The rear electronics of a spraying drone need a lid on top that also carries two positioning antennas. Datum: frame centre, x forward, y left, z up, square to the frame.

Below it lies a cast crossbeam with its top at z = 32 and M5 threads at (-240, ±143), and behind that the tail housing, as far back as x = -348 and up to z = 32. In front, the battery is lifted out past the hood; its rearmost edge passes x = -203 at z = 33 and x = -211 at z = 78. The antennas stand at (-270, ±120) on M6 studs. Each is 42 mm across and weighs 30 g, with its lead and nut underneath. There's rotor wash, sun, spray and a daily hosing. 20,000 a year, one per aircraft.

Only the antennas and the weather load this lid, so a thin PC-ABS shell is enough, in a UV-stabilised grade, as plain PC-ABS turns brittle in the sun. It is moulded with 2.5 mm walls and drawn straight up from its rim at z = 33, just clear of the crossbeam.

The front wall leans back with the battery's path, from x = -210 at the rim to -217 at the top, and stays at least 3 mm clear of it. The other walls slope inward too, which gives the mould its draft and sheds water.

The top lies at z = 78. That leaves about 42 mm inside for the antenna nuts and the bends of their leads. The studs pass through 6.4 mm holes.

Two wells run from the top down to the crossbeam, so the M5 screws clamp a 3 mm floor directly on metal and do not bend the shell. They are open above, and a long key reaches the screws from outside. Without a drain each would hold about 4 ml of water or spray, which would stand on the screw and corrode its thread. So each has a notch in the front of its foot, 5 mm wide and 7 mm high, that reaches down to the crossbeam. The frame falls 10° toward the nose, so the water runs forward over the metal and out under the rim. The notches are open below, so the mould needs no slides for them. Inside edges are rounded, for flow and strength.

The part in FreeCAD (millimetres):

```python
"""Tail hood."""

import FreeCAD as App
import Part
from FreeCAD import Vector
from math import radians, sin, tan

SIDES = (-1, 1)  # right, left
WALL = 2.5
COVE = WALL / 2
RIB_ROOT = 0.6
CLEAR = {3: 3.4, 3.5: 3.9, 4: 4.5, 5: 5.5}  # ISO 273 medium
CORNER_SCREWS = [(240, 143), (220, 197)]
CROSS_TOP = 32
SEAM_Z = 33
TAIL_TOP = 78
TAIL_HOOD = [(SEAM_Z, [(-348, 100), (-328, 142), (-256, 163), (-210, 165)]), (62, [(-344, 98), (-326, 139), (-256, 160), (-212, 162)]), (TAIL_TOP, [(-316, 88), (-302, 130), (-254, 154), (-217, 155)])]
RTK_AT = (-270, 120)
DRAIN = [(4.5, -2.5), (9, -2.5), (9, 2.5), (4.5, 2.5)]  # from a well's axis: clear of the screw's head, and out through the wall


def outline(corners, z, r=0, inset=0):
    """A polygon with rounded corners at height z, drawn smaller by inset."""
    corners = list(corners)
    if sum(a[0] * b[1] - a[1] * b[0] for a, b in zip(corners, corners[1:] + corners[:1])) < 0:
        corners.reverse()
    corners = [Vector(x, y, z) for x, y in corners]
    if inset:
        old = corners
        inward = [Vector(0, 0, 1).cross(b - a).normalize() for a, b in zip(old, old[1:] + old[:1])]
        corners = [c + (inward[k - 1] + inward[k]) * (inset / (1 + inward[k - 1].dot(inward[k]))) for k, c in enumerate(old)]
    if not r:
        return Part.makePolygon(corners + corners[:1])

    radius = r - inset
    arcs = []
    for k, c in enumerate(corners):
        back = (corners[k - 1] - c).normalize()
        ahead = (corners[(k + 1) % len(corners)] - c).normalize()
        half = back.getAngle(ahead) / 2
        setback = radius / tan(half)
        middle = (back + ahead).normalize() * (radius / sin(half) - radius)
        arcs.append((c + back * setback, c + middle, c + ahead * setback))
    edges = []
    for arc, following in zip(arcs, arcs[1:] + arcs[:1]):
        edges.append(Part.Arc(*arc).toShape())
        edges.append(Part.LineSegment(arc[2], following[0]).toShape())
    return Part.Wire(edges)


def both_sides(half):
    return list(half) + [(x, -y) for x, y in reversed(half)]


def lofted(sections):
    return Part.makeLoft(sections, True, True)


def coved(room, z, r=COVE):
    """A cover's room, with the ring of its edges at height z rounded."""
    return room.makeFillet(r, [e for e in room.Edges if abs(e.CenterOfMass.z - z) < 0.01])


def tail_hood_body(inset=0):
    """The hood's outside, or what lies inset within it, lofted from its shut end to its rim."""
    (rim_z, rim), (knee_z, knee), (top_z, top) = TAIL_HOOD
    return lofted([
        outline(both_sides(top), top_z - inset, 8, 0.6 * inset),
        outline(both_sides(knee), knee_z - 0.4 * inset, 8, inset),
        outline(both_sides(rim), rim_z, 8, inset),
    ])


def tail_hood_room():
    round_knee = coved(tail_hood_body(WALL), TAIL_HOOD[1][0] - 0.4 * WALL)
    return coved(round_knee, TAIL_TOP - WALL)


def screw_wells(hood, body, at):
    """Wells from a hood's top down to the crossbeam."""
    for x, y in at:
        well = Part.makeCone(7.7, 9, 110 - SEAM_Z, Vector(x, y, SEAM_Z)).common(body)
        foot = Part.makeCone(7.7 - (SEAM_Z - CROSS_TOP) * tan(radians(3)), 7.7, SEAM_Z - CROSS_TOP, Vector(x, y, CROSS_TOP))
        hood = hood.fuse(well.fuse(foot))
    for x, y in at:
        hood = hood.cut(Part.makeCylinder(CLEAR[5] / 2, 4, Vector(x, y, CROSS_TOP - 1)))
        hood = hood.cut(Part.makeCone(5.4, 6.8, 112 - (CROSS_TOP + 3), Vector(x, y, CROSS_TOP + 3)))
    return hood


def roots(piece, z, at):
    """The edges round the wells that stand on the piece's floor at height z."""
    return [
        e for e in piece.Edges
        if abs(e.CenterOfMass.z - z) < 0.01
        and any(e.CenterOfMass.distanceToPoint(Vector(x, y, z)) < 8 for x, y in at)
    ]


wells_at = [(-CORNER_SCREWS[0][0], side * CORNER_SCREWS[0][1]) for side in SIDES]

hood = tail_hood_body().cut(tail_hood_room())
hood = screw_wells(hood, tail_hood_body(WALL / 2), wells_at)
hood = hood.makeFillet(RIB_ROOT, roots(hood, TAIL_TOP - WALL, wells_at))
for side in SIDES:
    hood = hood.cut(Part.makeCylinder(6.4 / 2, 3, Vector(RTK_AT[0], side * RTK_AT[1], TAIL_TOP - 3)))
for x, y in wells_at:  # notches that drain the wells forward, with draft from below
    corners = [(x + dx, y + dy) for dx, dy in DRAIN]
    hood = hood.cut(lofted([outline(corners, z, 0, lean) for z, lean in ((CROSS_TOP - 1, 0), (CROSS_TOP + 7, 0.4))]))

result = hood
Part.show(result)
```
